On the back of each thigh wrap of a lifting-aid suit, a flat metal hook pulls upward with up to 180 N. Design the piece that it hooks into. It must offer three positions, 35 mm apart, to suit different back lengths.

The hook's slot takes webbing 30 mm wide. Its prong is 8 mm deep and 3 mm thick, and goes in at a tilt of about 16° to the wrap. Datum: where the prong bears in the middle position. The piece is sewn to a cloth patch that reaches 57 mm above the datum and 65 mm below it, and is 44 mm wide at the top. The line of pull leans about 5° from the wrap's upright. The wearer sits on this area, so nothing hard may be added. Sweat, rain and washing are normal. Make 2,000 a year.

Three positions, nothing hard and a 30 mm slot point to one length of polyester webbing, tacked down to form three loops. It is 30 × 1.5 mm with woven edges, cut at about 134 mm from the roll; only the two cut ends need sealing.

Each loop stands 6.5 mm clear, so the 3 mm prong can go in at a tilt. Its flat top is 8 mm long, as deep as the prong, and its flanks come down at 60°. At a 35 mm pitch this leaves about 14 mm flat between loops for bar tacks, and 12 mm at each end.

Sewn down, the strap covers about 115 mm of the 122 mm patch. At 180 N the webbing sees 180/(30 × 1.5) = 4 MPa, so the tacks, not the webbing, are what the proof load has to test.

The part in FreeCAD (millimetres):

```python
"""Leg strap. Bar-tacked to the cloth patch in three like loops. The hook bears at x = 0, in the middle one.
x runs down the thigh, and z = 0 is the face of the patch. The longer end, at +x, goes at the bottom."""

import math
import FreeCAD as App
import Part
from FreeCAD import Vector

LOAD_WEB = 1.5
WIDE = 30
HOOK_PRONG = 8
LEG_LOOP_PITCH = 35
LEG_LOOP_HEIGHT, LEG_LOOP_RAMP, LEG_TACK = 6.5, 60, 12


def ramp(drop, angle, first, second):
    """Steps that carry a strap over to a parallel level."""
    a = math.radians(abs(angle))
    return [(angle, first), (drop - (first + second) * (1 - math.cos(a))) / math.sin(a), (-angle, second)]


def reach(steps):
    """How far these steps carry a strap along its first flat."""
    (angle, first), run, (_, second) = steps
    a = math.radians(abs(angle))
    return (first + second) * math.sin(a) + run * math.cos(a)


def outline(steps, start, height):
    """The edges of a strap's long section at this height over the show face.
    Steps lead along +x: a straight run, or a bend (angle, radius). A positive angle turns away from the show face."""

    def normal(a):
        return Vector(math.sin(a), 0, math.cos(a))

    edges, place, lean = [], start, 0
    for step in steps:
        if isinstance(step, tuple):
            angle, radius = math.radians(step[0]), math.copysign(step[1], step[0])
            centre = place - normal(lean) * radius
            points = [centre + normal(lean + angle * k / 2) * (radius + height) for k in range(3)]
            edges.append(Part.Arc(*points).toShape())
            lean += angle
            place = centre + normal(lean) * radius
        else:
            end = place + Vector(math.cos(lean), 0, -math.sin(lean)) * step
            rise = normal(lean) * height
            edges.append(Part.makeLine(place + rise, end + rise))
            place = end
    return edges


def strap(steps, behind, ahead, width, thick):
    """A straight length of webbing from one end to the other."""
    start = Vector(behind, -width / 2, 0)
    low, high = outline(steps, start, 0), outline(steps, start, thick)
    first, last = [Part.makeLine(Vector(x, -width / 2, 0), Vector(x, -width / 2, thick)) for x in (behind, ahead)]
    section = Part.Face(Part.Wire([*low, last, *reversed(high), first]))
    return section.extrude(Vector(0, width, 0))


up, down = ramp(LEG_LOOP_HEIGHT, -LEG_LOOP_RAMP, 2 * LOAD_WEB, LOAD_WEB), ramp(LEG_LOOP_HEIGHT, LEG_LOOP_RAMP, LOAD_WEB, 2 * LOAD_WEB)
loop = [*up, HOOK_PRONG, *down]
between = LEG_LOOP_PITCH - HOOK_PRONG - 2 * reach(up)
behind = -(LEG_LOOP_PITCH + reach(up) + LEG_TACK)

result = strap([LEG_TACK, *loop, between, *loop, between, *loop, LEG_TACK], behind, HOOK_PRONG - behind, WIDE, LOAD_WEB)
Part.show(result)
```
